On the robot's forearm sits a small sheet-metal box where users plug in their gripper. Design the side that carries the two sockets.

The open side measures 114 mm (x) by 158 mm (y); its centre is the datum. Three edges are 2.5 mm sheet and offer support only. Along the fourth, from x 39 to 57, a cast frame has two M6 threads, 12 deep, at (48, ±65).

Each socket has a 43 x 80 flange and a body needing a 35 x 52 opening. Four M4 x 8 screws on a 32 x 70 pattern hold it, and the flange itself takes up 4 mm of their length. Both stand with the long side along y.

A snagged cable may pull a socket outward with 200 N. Dust and splash, IP54. 600 a year.

The socket screws leave 4 mm for thread, so a 4 mm plate can be tapped directly: M4 gets nearly six turns and nobody has to hold nuts inside the box. Laser-cut DC01 gives outline, windows and holes in one step; tapping follows.

Two 43 mm flanges must fit, with their bodies clear of the cast frame. Their centres go at x 15 and −31, which leaves 3 mm between them, 6.5 from the near opening to the frame and 4.5 to the outer edge.

Only one edge is screwed, so an outward pull bends the plate like a shelf. With 200 N on the far socket, the section through the near window and its screw holes, 98 mm of steel, sees 200 × 62 / 261 = 47 MPa. The plate tips about its edge, 9 mm from the screws, and each M6 carries about 1 kN. Both are safe.

The plate covers the full 114 x 158, so a bead of sealant can run all round.

CAD program (OpenSCAD, mm):

```openscad
// Connector plate.

$fn = 96;

M4 = 4;
M6_CLEARANCE = 6.6;

// A bulkhead housing of the heavy-duty B series; each pair is across and along it.
ELBOW_SOCKET_SCREWS = [32, 70];
ELBOW_SOCKET_WINDOW = [35, 52];

BOX_X = [-410, -296];
BOX_Z = [-66, 92];
BOX_SCREW_X = -305;
BOX_SIDE_TAPS = [for (z = [-52, 78]) [BOX_SCREW_X, z]];
BOX_PLATE_THICKNESS = 4;
BOX_SOCKETS = [for (x = [-338, -384]) [x, 16]];

BOX_PLATE_CENTRE = [(BOX_X[0] + BOX_X[1]) / 2, (BOX_Z[0] + BOX_Z[1]) / 2];

module rectangle(size, radius) {
    offset(r = radius)
        square(size - 2 * [radius, radius], center = true);
}

module socket_screws(size) {
    for (i = [-1, 1], j = [-1, 1])
        translate([i * size[0] / 2, j * size[1] / 2])
            circle(d = M4);
}

// A flat blank with round holes and windows.
module box_plate_blank() {
    difference() {
        rectangle([BOX_X[1] - BOX_X[0], BOX_Z[1] - BOX_Z[0]], 3);

        translate(-BOX_PLATE_CENTRE) {
            for (p = BOX_SIDE_TAPS)
                translate(p)
                    circle(d = M6_CLEARANCE);

            for (at = BOX_SOCKETS)
                translate(at) {
                    rectangle(ELBOW_SOCKET_WINDOW, 2);
                    socket_screws(ELBOW_SOCKET_SCREWS);
                }
        }
    }
}

linear_extrude(height = BOX_PLATE_THICKNESS)
    box_plate_blank();
```
